Each flank of a pool robot needs a plate carrying two track idlers and one handle pivot; x runs outward from the machine's centre, (y, z) along travel and up from the ground. It stands on four 9.4 mm chassis bosses cored for 4.2 mm screws, ending at x 169, at (±72, 69) and (±17, 99), and is centred by a 28 mm seal boss at (0, 134), round a 10 mm shaft; idler bearings, 25 bore and 12 wide, start at x 172 at (±66, 118), with a cover fixed outside them. The handle's 16 mm pin, bushed in acetal, slides to y ±39 at z 207.5, reaching x 151 midway, 145 there, and lifts with 110 N, held by a 48 mm wide lock that drops 9 mm on an 8 x 20 mm spring; a spine bolts on at x 140, M4 at (±34.5, 207.5), and lids lap the edges by 4 mm. Sun, grit, 10,000 yearly.

The plate has to tie idlers, shaft and handle together, so I make it one moulding. ASA stands the sun, and all features draw along x, so two mould plates do without slides.

The face is 3 mm thick at x 159 to 162. Its rim runs in to x 140 round the handle's seat to meet the spine. The idler posts are hollow, with walls under 3 mm, so they do not sink. A spigot on each post centres the cover.

A 28.2 mm socket finds the seal boss, and side slots flush grit out of it. Cups over the chassis bosses carry the screws.

The handle's slot is 16.5 mm high. Its roof runs on in front of the lock and hangs from the rim by two cheeks. The pin is round and the roof flat, so midway they meet in a line, 10 mm long inside the mouth's 1 mm bevel. With a modulus of about 2,500 MPa for both plastics, the pressure peaks at 0.42 x √(110 x 2,500/(10 x 8)) = 25 MPa, under ASA's yield of about 40 MPa. Two ribs guide the lock, and a shelf carries its spring. Sunken ledges along both edges take the lids.

CAD program (CadQuery, mm):

```python
"""Saddle."""

import math
import cadquery as cq

WALL, SKIN, DRAFT = 3, 2.5, 0.6
PILOT = {2.9: 2.3, 3.5: 2.8, 4.2: 3.4}  # cored holes for thread-forming screws
CLEAR = {2.9: 3.2, 3.5: 3.8, 4.2: 4.5}
LEAD = 0.7
PULLEY_Z = 134
IDLER_Y = 66
IDLER_Z = 118
IDLER_BEARING, IDLER_BEARING_X = (25, 47, 12), 172  # 6005 with plastic races, whose play takes up the scatter of a moulded seat
SADDLE_SCREWS, SADDLE_BOSS = [(-72, 69), (-17, 99), (17, 99), (72, 69)], 169
LID_SEAT, LEDGE = 0.2, 4  # each lid laps the end wall and ledges of spine and saddles, and suction draws it down on them
MOTOR_FACE = 138
SHAFT_D = 10
DRIVE_SEAL = (10, 22, 7)
SEAL_WALL = 3
SEAL_FLOOR = MOTOR_FACE + 3
SADDLE_X, SEAT_IN, SEAT_TOP = 162, 140, 233.5
SADDLE_EDGE = [(129, 109, 2), (95, 163, 22), (58, 165, 9), (52, SEAT_TOP, 12)]
PIVOT_Z = 207.5
SLOT_Y = 47.4
SLOT_H = 16.5
LOCK_Y = 24
LOCK_FOOT = 193
BUTTON_Y = 14
SPINE_BOLT_Y = 34.5
LID_WALL = 2.8
SPRING_LENGTH = 20
LID_FACE = [
    (130, 0.6, 1, [(184.5, 60), (181.5, 130), (177, 135), (168.5, 150), (152, 173), (132, 198), (111, 222), (89, 238.5), (66, 244.5), (25, 247)]),
]
LID_CHEEK = [
    (141, 0.85, 0.6, [(173, 60), (167.5, 122), (163, 127.5), (155, 141), (140, 162), (122, 185), (102, 205), (82, 218), (61, 224), (25, 226)]),
    (151, 0.9, 0.6, [(162, 60), (153, 114), (148.5, 120), (141.5, 132), (129, 150), (113, 170), (96, 184), (78, 191), (60, 193), (25, 194)]),
    (158, 0.9, 0.6, [(154, 60), (141, 107), (137, 112.5), (130, 123), (120, 139), (108, 156), (94, 167), (78, 171), (59, 172), (25, 172.5)]),
    (162.5, 0.9, 0.6, [(149, 60), (129, 101), (125, 106.5), (118, 117), (109, 131), (100, 145), (89, 155), (76, 159), (58, 160), (25, 160.5)]),
]
TOP = cq.Plane.named("XY")
SIDE = cq.Plane.named("YZ")  # sketches are (y, z), depth is x
END = cq.Plane(origin=(0, 0, 0), xDir=(-1, 0, 0), normal=(0, 1, 0))  # sketches are (-x, z), depth is y


def slope(degrees):
    return math.tan(math.radians(degrees))


def rect(u0, u1, v0, v1, r=0):
    return [(u0, v0, r), (u1, v0, r), (u1, v1, r), (u0, v1, r)]


def mirrored(half):
    """The corners of a right half, from the bottom up, and their mirror images."""
    return [*half, *((-u, *rest) for u, *rest in reversed(half) if u)]


def outline(corners, inset=0):
    """A closed outline through corners (u, v, radius), moved inward by inset."""
    spots = [cq.Vector(c[0], c[1]) for c in corners]
    hand = math.copysign(1, sum(a.cross(b).z for a, b in zip(spots, spots[1:] + spots[:1])))
    bends = []
    for k, corner in enumerate(corners):
        a, b = (spots[k] - spots[k - 1]).normalized(), (spots[(k + 1) % len(spots)] - spots[k]).normalized()
        turn = hand * math.atan2(a.cross(b).z, a.dot(b))
        spot = spots[k] + cq.Vector(-a.y - b.y, a.x + b.x) * (hand * inset / (1 + a.dot(b)))
        r = max(corner[2] - inset * math.copysign(1, turn), 0.3) if len(corner) > 2 and corner[2] else 0
        run = r * math.tan(abs(turn) / 2)
        bends.append((spot - a * run, spot + (b - a).normalized() * (r / math.cos(turn / 2) - r) if r else None, spot + b * run))
    edges = []
    for bend, following in zip(bends, bends[1:] + bends[:1]):
        if bend[1] is not None:
            edges.append(cq.Edge.makeThreePointArc(*bend))
        edges.append(cq.Edge.makeLine(bend[2], following[0]))
    return cq.Wire.assembleEdges(edges)


def at_depth(wire, depth, plane=TOP):
    return wire.moved(cq.Location(plane) * cq.Location(cq.Vector(0, 0, depth)))


def prism(corners, start, end, draft=0, plane=TOP, inset=0):
    """An outline extruded from depth start to end; with draft it narrows toward end."""
    first = at_depth(outline(corners, inset), start, plane)
    if not draft:
        return cq.Solid.extrudeLinear(first, [], plane.zDir * (end - start))
    return cq.Solid.makeLoft([first, at_depth(outline(corners, inset + abs(end - start) * slope(draft)), end, plane)], True)


def peg(at, d, start, end, draft=0, plane=TOP):
    """A round boss or core pin, d across at start."""
    foot, way = plane.toWorldCoords((*at, start)), plane.zDir * math.copysign(1, end - start)
    if not draft:
        return cq.Solid.makeCylinder(d / 2, abs(end - start), foot, way)
    return cq.Solid.makeCone(d / 2, d / 2 - abs(end - start) * slope(draft), abs(end - start), foot, way)


def pilot(at, screw, start, end, plane=TOP):
    """The cored hole for a thread-forming screw."""
    return peg(at, PILOT[screw] + 0.1, start, end, DRAFT, plane)


def lead_in(at, d, mouth, way, plane=TOP):
    """The chamfer at the mouth of a bore that runs on along way."""
    return peg(at, d + 2 * LEAD, mouth, mouth + way * 2 * LEAD, 35, plane)


def slab(x0, x1, y0, y1, z0, z1):
    return prism(rect(x0, x1, y0, y1), z0, z1)


def group(*solids):
    """Several solids on one stack, to be joined or cut together."""
    return cq.Workplane().newObject(solids)


SADDLE = mirrored([(121, 61, 3), (121, 101, 2), *SADDLE_EDGE])
SLOT = rect(-SLOT_Y, SLOT_Y, PIVOT_Z - SLOT_H / 2, PIVOT_Z + SLOT_H / 2, SLOT_H / 2 - 0.1)
IDLERS = [(-IDLER_Y, IDLER_Z), (IDLER_Y, IDLER_Z)]
POST_TOP = IDLER_BEARING_X + IDLER_BEARING[2]
SPRING_FOOT = LOCK_FOOT - SPRING_LENGTH
LOCK_BACK, POST_STEP, SPIGOT_D = SEAT_IN + 0.1, 2.5, 9.4
POCKET_RIBS = [21.5 + 4.7 * k for k in range(6)]


def saddle_trim():
    """What lies behind the edge of the saddle's rim."""
    back = SADDLE_X - WALL
    return prism([(-130, 30), (-back, 30), (-back, 124), (-151, 130), (-151, 165), (-SEAT_IN + 1, 200), (-130, 200)], -160, 160, plane=END)


def under_cheeks(depth):
    """What lies depth under the seat of the lids' cheeks, along both edges of a saddle."""
    rear = prism(SADDLE, SEAT_IN + 0.5 - depth, SADDLE_X, plane=SIDE, inset=-LEDGE - 0.5)
    rear = rear.intersect(slab(130, SADDLE_X + 1, 40, 123, 130, 205)).intersect(lid_cheek(LID_WALL + LID_SEAT + depth))
    return [rear, rear.mirror("XZ")]


def lid_section(row, depth):
    """One section of the lid's skin, or of the face that lies depth under it."""
    x, shift, sink, points = row
    spots = [cq.Vector(0, y, z) for y, z in points]
    ways = [(b - a).normalized() for a, b in zip(spots, spots[1:])]
    spots = [p + cq.Vector(0, -a.z - b.z, a.y + b.y) * (sink * depth / (1 + a.dot(b))) for p, a, b in zip(spots, ways[:1] + ways, ways + ways[-1:])]
    spots[0], spots[-1] = spots[0] - cq.Vector(0, 0, depth), spots[-1] - cq.Vector(0, depth, 0)
    spots.append(cq.Vector(0, spots[-1].y, spots[0].z))
    tilt = slope(1) * (row is LID_CHEEK[-1])
    spots = [cq.Vector(x - shift * depth - tilt * (p.z - 80), p.y, p.z) for p in spots]
    curve = cq.Edge.makeSpline(spots[2:-1], parameters=[0, 0.7, 1.8, 3, 4.1, 5.2, 6.2, 8])
    return cq.Wire.assembleEdges([
        cq.Edge.makeLine(spots[0], spots[1]),
        cq.Edge.makeLine(spots[1], spots[2]),
        curve,
        cq.Edge.makeLine(spots[-2], spots[-1]),
        cq.Edge.makeLine(spots[-1], spots[0]),
    ])


def lid_cheek(depth):
    """The solid under the skin of the lid's cheek."""
    return cq.Solid.makeLoft([lid_section(row, depth) for row in [*LID_FACE, *LID_CHEEK]])


back = SADDLE_X - WALL

# face, with a rim that is deep round the handle's seat
saddle = (
    cq.Workplane(obj=prism(SADDLE, SEAT_IN, SADDLE_X, 1, SIDE, inset=-0.4))
    .faces(">X").edges().fillet(1.5)
    .cut(prism(SADDLE, SEAT_IN, back, 1, SIDE, inset=SKIN - 0.4))
    .cut(saddle_trim())
)

# ledges that the lids' cheeks lap
saddle = saddle.union(group(*[ledge.cut(prism(SADDLE, SEAT_IN, SADDLE_X, plane=SIDE, inset=1)) for ledge in under_cheeks(0)]))
saddle = saddle.cut(group(*under_cheeks(SKIN)))

# sunken ends of the handle's slot, guides of the lock and the spring's seat, which also wall the windows off from the pump
collar = prism(SLOT, back, SEAT_IN, DRAFT, SIDE, inset=-2.4).cut(slab(130, 170, -LOCK_Y - 0.3, LOCK_Y + 0.3, 150, 250))
guides = [prism(rect(y - 1.2, y + 1.2, SPRING_FOOT - 1, 198), back, SEAT_IN + 0.1, DRAFT, SIDE) for y in (-LOCK_Y - 1.5, LOCK_Y + 1.5)]
webs = [prism(rect(side * (SLOT_Y + 1), side * (SLOT_Y + 5.5), PIVOT_Z - 1.2, PIVOT_Z + 1.2), back, SEAT_IN + 0.1, DRAFT, SIDE) for side in (-1, 1)]
channel = [prism(rect(y - 1, y + 1, SPRING_FOOT - 1, SPRING_FOOT + 9), back, 146, DRAFT, SIDE) for y in (-5.3, 5.3)]
spring_seat = prism(rect(-LOCK_Y - 2.7, LOCK_Y + 2.7, SPRING_FOOT - 2.6, SPRING_FOOT + 0.07), back, SEAT_IN + 0.1, DRAFT, SIDE)
saddle = saddle.union(group(collar, *guides, *webs, *channel, spring_seat))

# the slot's roof runs on in front of the lock, and two cheeks hang it from the rim
clear = LOCK_BACK + SKIN + 0.3
saddle = saddle.union(prism(rect(-LOCK_Y - 2, LOCK_Y + 2, PIVOT_Z + SLOT_H / 2 - 0.5, SEAT_TOP - 13.7), back, clear, DRAFT, SIDE))
saddle = saddle.union(group(*[
    prism(rect(side * (BUTTON_Y + 0.4), side * (BUTTON_Y + 3), SEAT_TOP - 15, SEAT_TOP - 1), back, clear, DRAFT, SIDE) for side in (-1, 1)
]))
saddle = saddle.cut(group(
    prism(SLOT, SADDLE_X, SADDLE_X - 1, 42, SIDE, inset=-0.8),
    prism(SLOT, SADDLE_X, SEAT_IN + SKIN, 0.5, SIDE),
    *[peg((y, PIVOT_Z), 4.4, SEAT_IN, SEAT_IN + 3, 0, SIDE) for y in (-SPINE_BOLT_Y, SPINE_BOLT_Y)],
))

# button window, ribbed pockets and two square windows
saddle = saddle.cut(prism(rect(-BUTTON_Y - 0.4, BUTTON_Y + 0.4, SEAT_TOP - 13.5, 240), SEAT_IN - 1, SADDLE_X + 1, plane=SIDE))
saddle = saddle.cut(group(*[
    prism([(side * 17.2, 220, 0), (side * 49.5, 220, 0.8), (side * 49, 230.8, 8.5), (side * 17.2, 230.8, 0)], back, SADDLE_X, plane=SIDE)
    for side in (-1, 1)
]))
within_rim = prism(SADDLE, clear, SADDLE_X - 1.5, plane=SIDE, inset=1).cut(prism(SLOT, SEAT_IN, SADDLE_X, plane=SIDE, inset=-1.5))
saddle = saddle.union(group(*[
    prism(rect(side * y - 0.8, side * y + 0.8, PIVOT_Z, SEAT_TOP), SADDLE_X - 1.5, clear, 0.5, SIDE).intersect(within_rim)
    for y in POCKET_RIBS for side in (-1, 1)
]))
saddle = saddle.cut(group(*[prism(rect(y - 2.7, y + 2.7, 178.3, 183.7), back, SADDLE_X, plane=SIDE) for y in (-21.3, 21.3)]))

# idler posts with spigots that centre the pulley cover, and cups over the chassis bosses
for at in IDLERS:
    saddle = saddle.union(group(
        peg(at, 30, SADDLE_X, IDLER_BEARING_X, 1, SIDE),
        peg(at, IDLER_BEARING[0], IDLER_BEARING_X, POST_TOP - POST_STEP, DRAFT, SIDE),
        peg(at, SPIGOT_D, POST_TOP - POST_STEP, POST_TOP, 2, SIDE),
    ))
    hollow = peg(at, 24.4, back, IDLER_BEARING_X - 2.8, 1, SIDE).fuse(peg(at, 19.8, back, POST_TOP - POST_STEP - 2.8, 1, SIDE))
    saddle = saddle.cut(group(hollow.cut(peg(at, 9.4, POST_TOP, 168, 1, SIDE)), pilot(at, 4.2, POST_TOP, 170, SIDE)))
saddle = saddle.union(group(*[peg(at, 15, SADDLE_X, SADDLE_BOSS + SKIN, 1, SIDE) for at in SADDLE_SCREWS]))
saddle = saddle.cut(group(
    *[peg(at, 9.9, back, SADDLE_BOSS, 1, SIDE) for at in SADDLE_SCREWS],
    *[peg(at, CLEAR[4.2], SADDLE_BOSS, SADDLE_BOSS + SKIN, 0, SIDE) for at in SADDLE_SCREWS],
))

# a socket that centres the saddle on the boss of the drive seal, slotted to flush out grit, and the vent of the pulley cover
boss, mouth = DRIVE_SEAL[1] + 2 * SEAL_WALL + 0.2, SEAL_FLOOR + 3
saddle = saddle.union(peg((0, PULLEY_Z), boss + 4.6, back, mouth, 0.5, SIDE))
saddle = saddle.cut(group(
    peg((0, PULLEY_Z), boss, mouth, back, 0.5, SIDE),
    lead_in((0, PULLEY_Z), boss, mouth, 1, SIDE),
    prism(rect(-4, 4, PULLEY_Z - 20, PULLEY_Z + 20), mouth, back, 1, SIDE),
))
saddle = saddle.cut(group(
    peg((0, PULLEY_Z), SHAFT_D + 2, back, SADDLE_X, 0, SIDE),
    peg((0, SPRING_FOOT - 6), 4, back, SADDLE_X, 0, SIDE),
))

result = saddle
```
